- Part of a compound gear in a servo: it turns with a thin wheel and drives the next one.
- Runs on a fixed, hardened 2 mm m6 pin, between two thrust faces 3.1 mm apart. Zero is the lower face.
- Carries a 51-tooth wheel, 15.6 mm across and 1 mm thick, at its lower end.
- Drives a wheel of 49 teeth, module 0.3, 20° pressure angle, profile shift -0.65, with its axis 9 mm away and its teeth from z 1.3 to 2.8.
- 0.10 N m at stall, up to 4,300 rpm, in grease; 2,000 a year.

The difficulty is fitting a bearing bore and a torque joint into a gear about 4 mm across. Centres of 9 mm give 11 teeth, with a shift of +0.65 to match the wheel. That shift also lifts the root circle to 2.94 mm, which leaves a 0.45 mm rim round the bore. It is still the part's weak spot.

For the joint, the lowest 1 mm of the teeth is turned down from 4.2 to 3.6 mm. These short teeth press into a matching hole in the thin wheel and carry the 0.10 N m by their shape. The step above them seats the wheel, and a 0.3 mm taper leads them in.

The press closes the bore by about 0.01 mm, so I ream it to 2.04 mm. An overall length of 3 mm leaves 0.1 mm of end float. The material is 420 stainless, turned, hobbed and hardened.

The model, in build123d:

```python
"""First pinion."""

import math
from build123d import *

LEAD_IN = 0.2
FIRST_PINION = (0.3, 11, 0.65, 4.2)
PRESSURE_ANGLE = 20
BACKLASH = {0.3: 0.02, 0.4: 0.01, 0.5: 0.01}  # off each tooth, by module; with the bores' play, 0.6 degrees at the output
STUB_LEAD = 0.3
STUB_TAPER = 0.3
FIRST_T = 1
FIRST_PINION_L = 3
FIRST_STUB_D = 3.6
FIRST_BORE = 2.04  # the pressed wheel closes this thin pinion's bore by 0.01
UP = (Align.CENTER, Align.CENTER, Align.MIN)


def polar(r, angle):
    return r * math.cos(angle), r * math.sin(angle)


def rod(d, z0, z1, places=((0, 0),), mode=Mode.ADD):
    """Upright cylinders from z0 to z1 in the part that is being built."""
    with Locations(*[(x, y, z0) for x, y in places]):
        Cylinder(d / 2, z1 - z0, align=UP, mode=mode)


def bore(d, z0, z1, places=((0, 0),)):
    rod(d, z0, z1, places, Mode.SUBTRACT)


def countersink(d, z, way, places=((0, 0),), size=LEAD_IN):
    """A 45 degree lead-in at the mouth of a hole; way is +1 where the mouth looks up."""
    with Locations(*[Location((x, y, z), (0 if way < 0 else 180, 0, 0)) for x, y in places]):
        Cone(d / 2 + size, d / 2, size, align=UP, mode=Mode.SUBTRACT)


def flank(gear, tip=None):
    """(radius, half angle of the tooth) along an involute flank, from the root or base circle to the tip."""
    module, teeth, shift, outside = gear
    a = math.radians(PRESSURE_ANGLE)
    base, root = module * teeth / 2 * math.cos(a), module * (teeth / 2 - 1.25 + shift)
    half = (math.pi / 2 + 2 * shift * math.tan(a) - BACKLASH[module] / module) / teeth + math.tan(a) - a
    t0, t1 = (math.sqrt((r / base) ** 2 - 1) for r in (max(base, root), (tip or outside) / 2))
    rolls = [t0 + (t1 - t0) * k for k in (0, 0.4, 0.62, 0.82, 1)]
    return root, [(base * math.hypot(1, t), half - t + math.atan(t)) for t in rolls]


def gear_outline(gear):
    """All teeth of a gear, one of them on +x."""
    root, side = flank(gear)
    step, foot = 2 * math.pi / gear[1], side[0][1]
    rising, falling = ([polar(r, way * a) for r, a in side] for way in (-1, 1))
    with BuildLine(mode=Mode.PRIVATE) as tooth:
        Spline(*rising)
        ThreePointArc(rising[-1], (side[-1][0], 0), falling[-1])
        Spline(*falling)
        if side[0][0] > root + 1e-6:
            Line(polar(root, -foot), rising[0])
            Line(falling[0], polar(root, foot))
        ThreePointArc(polar(root, foot), polar(root, step / 2), polar(root, step - foot))
    with BuildSketch() as s:
        add(Face(Wire([edge.rotate(Axis.Z, math.degrees(k * step)) for k in range(gear[1]) for edge in tooth.edges()])))
    return s.sketch


def pinion_profile(gear, length, stub_d, stub_l, stub_on_top=False):
    """(diameter, z) of a pinion's blank from the end where it is turned down for its wheel, with the lead-in there."""
    corners = [(stub_d - STUB_TAPER, 0), (stub_d, STUB_LEAD), (stub_d, stub_l), (gear[3], stub_l), (gear[3], length)]
    return [(d, length - z if stub_on_top else z) for d, z in corners]


def pinion_teeth(gear, length, *stub):
    blank = pinion_profile(gear, length, *stub)[:-1]
    with BuildPart() as pinion:
        extrude(gear_outline(gear), length, dir=(0, 0, 1))
        with BuildSketch(Plane.XZ):
            Polygon(*[(d / 2, z) for d, z in blank[:-1]], (gear[3], blank[-1][1]), (gear[3], blank[0][1]), align=None)
        revolve(axis=Axis.Z, mode=Mode.SUBTRACT)
    return pinion.part


def bored_pinion(gear, hole, length, *stub):
    with BuildPart() as pinion:
        add(pinion_teeth(gear, length, *stub))
        bore(hole, 0, length)
        countersink(hole, 0, -1, size=0.1)
        countersink(hole, length, 1, size=0.1)
    return pinion.part


result = bored_pinion(FIRST_PINION, FIRST_BORE, FIRST_PINION_L, FIRST_STUB_D, FIRST_T)
```
